In a pet robot's treat hopper a flat rotor carries 12 mm treats to an outlet at the front, and this cover keeps loose treats off the outlet and holds two soft wipers, 4 mm thick, against 11 N of drag. Measured from the rotor's axis and top face, the wipers run from 20.4 to 41 mm radius at 47° to each side of forward, with their upper edges 36 mm up; two 4.1 mm posts stand 36 mm forward and 28.5 mm to each side, as high as the wipers; a hub 38 mm across rises to a cone 34 mm high; and a 45° floor in front is as high as its forward distance less 8 mm. The lid's ribs end 38.3 mm up, and its rim, 6.7 mm behind a rounded wall that reaches to 47.8 mm forward, must draw back 1.25 mm. Owners lift the cover out by hand to wash it; 50,000 a year.

Washing by hand rules out screws. Two slit sleeves with 4.0 mm bores grip the posts, and the top ends 0.3 mm under the lid's ribs, so the closed lid stops the hood from rising.

The body is a 2 mm shell with a flat top, rounded by 3 mm at its edge. Treats can come to lie on it when the hopper is filled, and the lid, 5.4 mm above it when shut, closes only once they are brushed off. Over the rotor its rim stands 27 mm up, more than two 12 mm treats stacked, so a treat carried round does not wedge under it. It clears the hub by 1 mm and the sloping floor by 0.3 mm.

Each wiper is pushed into a slot 3.6 mm wide with a lead-in, and the 0.4 mm of squeeze holds it. A web ties each holder in toward the hub against the drag.

The front is hollowed to 10.4 mm from the rounded wall, which leaves over 3 mm for the lid's rim to draw back. ABS of a food-contact grade, injection moulded, gives the thin shell and its slots in one draw.

The part in CadQuery (millimetres):

```python
"""Hood. The rotor's axis stands at x = 64 and its top face lies at z = 54; forward is -x."""

import math
import cadquery as cq

SIDES = (-1, 1)
WALL = 2
DRAFT = 0.7
HEAD_X = -11
WELL_X = 64
LEDGE_Z = 88
BACK_OVAL = (27.2, 61.7)
BACK_CORNER = 21.5
RAMP_X = 22
ROTOR_Z = (40.4, 54)
HUB_R = 19
HUB_Z = (77, 88)
POCKET_BEVEL = 4
HOOD_X, HOOD_AXES, HOOD_Z, HOOD_RIM_Z, HOOD_GAP = 27, (32, 35), (76, 92), 81, 10.4
HOOD_POST, HOOD_POST_D, HOOD_SLEEVE_Z = (28, 28.5), 4, 85
COMB_ANGLE = 47
COMB_R = (20.4, 41)
COMB_SLOT = 3.6


def slope(angle=DRAFT):
    return math.tan(math.radians(angle))


def peg(x, y, root, tip, d, draft=DRAFT):
    """A round pin, or the hole that one leaves: d across at its tip and wider at its root."""
    height, foot, way = abs(tip - root), cq.Vector(x, y, root), cq.Vector(0, 0, tip - root)
    if not draft:
        return cq.Solid.makeCylinder(d / 2, height, foot, way)
    return cq.Solid.makeCone(d / 2 + height * slope(draft), d / 2, height, foot, way)


def rib(x0, x1, y0, y1, root, tip, draft=DRAFT):
    """A rectangle, set at the height root and drawn with draft to the height tip."""
    plane = cq.Plane(origin=((x0 + x1) / 2, (y0 + y1) / 2, root), xDir=(1, 0, 0), normal=(0, 0, tip - root))
    return cq.Workplane(plane).rect(abs(x1 - x0), abs(y1 - y0)).extrude(abs(tip - root), taper=draft)


def across(points, half=100):
    """An outline in x and z, drawn through the whole width."""
    return cq.Workplane("XZ").polyline(points).close().extrude(half, both=True)


def turned(points, x=0):
    """A profile in radius and height, revolved about an upright axis."""
    return (
        cq.Workplane("XZ", origin=(x, 0, 0))
        .polyline([(-r, z) for r, z in points])
        .close()
        .revolve(360, (0, 0), (0, 1))
    )


def behind_head(gap, z0, z1, draft=DRAFT):
    """The room that the rounded wall takes up: its large arc grown by gap at z0, and further by the draft on the way to z1."""
    (back, half), small = BACK_OVAL, BACK_CORNER
    large = ((half - small) ** 2 / (back - small) + back + small) / 2
    r = large + gap
    return turned([(0, z0), (r, z0), (r + abs(z1 - z0) * slope(draft), z1), (0, z1)], HEAD_X + back - large)


def under_ramp(drop=0):
    """All under the 45 degree floor in front, moved down by drop, measured square to the slope."""
    x = RAMP_X - drop * math.sqrt(2)
    return across([(x - 20, LEDGE_Z + 20), (x + 60, LEDGE_Z - 60), (-60, LEDGE_Z - 60), (-60, LEDGE_Z + 20)])


def rotor_hub(inset=0):
    """The rotor's hub with its cone; a negative inset grows it."""
    foot, knee, top = ROTOR_Z[0] - inset, ROTOR_Z[1] - POCKET_BEVEL, HUB_Z[1] - 1.15 * inset
    return turned(
        [
            (0, foot),
            (HUB_R + (0.2 - inset if inset else -0.1), foot),
            (HUB_R + 0.05 - inset, knee),
            (HUB_R - 0.25 - inset, HUB_Z[0] - 0.6 * inset),
            (3.5, top),
            (0, top),
        ],
        WELL_X,
    )


def comb_place(body, side):
    return body.rotate((0, 0, 0), (0, 0, 1), 180 + side * COMB_ANGLE).translate((WELL_X, 0, 0))


def hood_body(inset=0):
    low, high = HOOD_Z
    a, b = HOOD_AXES[0] - inset, HOOD_AXES[1] - inset
    body = (
        cq.Workplane("XY", origin=(HOOD_X, 0, low - inset))
        .ellipse(a, b)
        .workplane(offset=high - low)
        .ellipse(a - 0.4, b - 0.4)
        .loft(ruled=True)
        .faces(">Z")
        .edges()
        .fillet(3 - inset)
    )
    # The hollow front leaves the lid's rim room to tilt and draw back
    return body.cut(behind_head(HOOD_GAP + inset, low - 5, high + 5))


def hood_relief():
    """Over the rotor the hood's rim stands higher than two treats can reach."""
    return across([(HOOD_X + 7.5, HOOD_Z[0] - 1), (HOOD_X + 10, HOOD_RIM_Z), (80, HOOD_RIM_Z), (80, HOOD_Z[0] - 1)])


high, (near, far), half = HOOD_Z[1], COMB_R, COMB_SLOT / 2
hood = hood_body().cut(hood_body(WALL)).cut(hood_relief())

# A holder for each wiper, with a web toward the rotor's hub, and two slit sleeves that grip the hopper's posts
for side in SIDES:
    holder = rib(near - 1.6, far + 1.6, -side * (half + 1.8), side * (half + 4), high - 1, HOOD_RIM_Z)
    holder = holder.union(rib(8, near, -0.8, 0.8, high - 1, HOOD_RIM_Z))
    hood = hood.union(comb_place(holder, side).intersect(hood_body(1)))
for side in SIDES:
    hood = hood.union(peg(HOOD_POST[0], side * HOOD_POST[1], high - 1, HOOD_SLEEVE_Z, HOOD_POST_D + 2.3))
hood = hood.cut(under_ramp(-0.3)).cut(rotor_hub(-1))

for side in SIDES:
    slot = rib(near, far, -half, half, HOOD_RIM_Z, high - WALL)
    mouth = rib(near - 0.6, far + 0.6, -half - 0.6, half + 0.6, HOOD_RIM_Z, HOOD_RIM_Z + 0.8, 45)
    hood = hood.cut(comb_place(slot, side)).cut(comb_place(mouth, side))

for side in SIDES:
    x, y = HOOD_POST[0], side * HOOD_POST[1]
    hood = (
        hood.cut(peg(x, y, HOOD_SLEEVE_Z, HOOD_SLEEVE_Z + 0.3, HOOD_POST_D, 45))
        .cut(peg(x, y, HOOD_RIM_Z, high - WALL, HOOD_POST_D, 0))
        .cut(rib(x + 0.2, x + 1.4, y, y - side * 3.6, HOOD_SLEEVE_Z - 1, high - WALL))
    )

result = hood
```
